A suction head lifts boards with four cups, two on each of two cross beams. This member links the beams to the mast.
- The beams' facing sides are 660 apart. Each beam is 50 wide and 30 high.
- The mast's plate, 200 x 240, sits centrally on top, level with the beams' upper faces.
- Rated load is 100 kg, so each beam pulls down with 500 N. Diagonal braces will share this, but the member should carry it alone.
- The cups should stay level within 1 mm.
- One per machine, 30 a year; damp and dusty.

Treated alone, the member is a short cantilever on each side of the mast's plate. From the plate's edge to the beam's axis is 255 mm, so the moment is 500 × 255 = 0.13 kNm.

I choose 50 x 30 x 2.5 rectangular tube laid flat. Its height equals the beams', so both faces come out flush. The upright end welds meet a flat wall, but the top and bottom ones face the beams' corners, which are rounded to 3.5 mm; there the weld must fill the groove over the full width. The 50 mm top gives the plate a broad seat. Bending stress is 0.13 kNm over 3.5 cm³, or 36 MPa, and the beam drops by about 0.25 mm.

S235 is therefore enough, and a thicker wall would only add weight for the mast to lift. The piece is sawn square to 660, without holes, so the welds seal it against damp. Paint goes on after welding.

The model, in build123d:

```python
"""Spider spine."""

from collections import namedtuple
from build123d import *

CUT = Mode.SUBTRACT
Section = namedtuple("Section", "w h wall")  # stock along X has w along Y, along Y w along Z, along Z w along X
SPIDER = Section(50, 30, 2.5)
CUP_X = 355


def corner_radius(tube):
    return tube.wall + 1


def box_section(tube, plane=Plane.XY, corner=None):
    corner = corner or corner_radius(tube)
    with BuildSketch(plane) as section:
        RectangleRounded(tube.w, tube.h, corner)
        RectangleRounded(tube.w - 2 * tube.wall, tube.h - 2 * tube.wall, corner - tube.wall, mode=CUT)
    return section.sketch


tube = SPIDER
length = 2 * CUP_X - SPIDER.w
plane = Plane.YZ

with BuildPart() as piece:
    extrude(box_section(tube, plane), length / 2, both=True)

result = piece.part
```
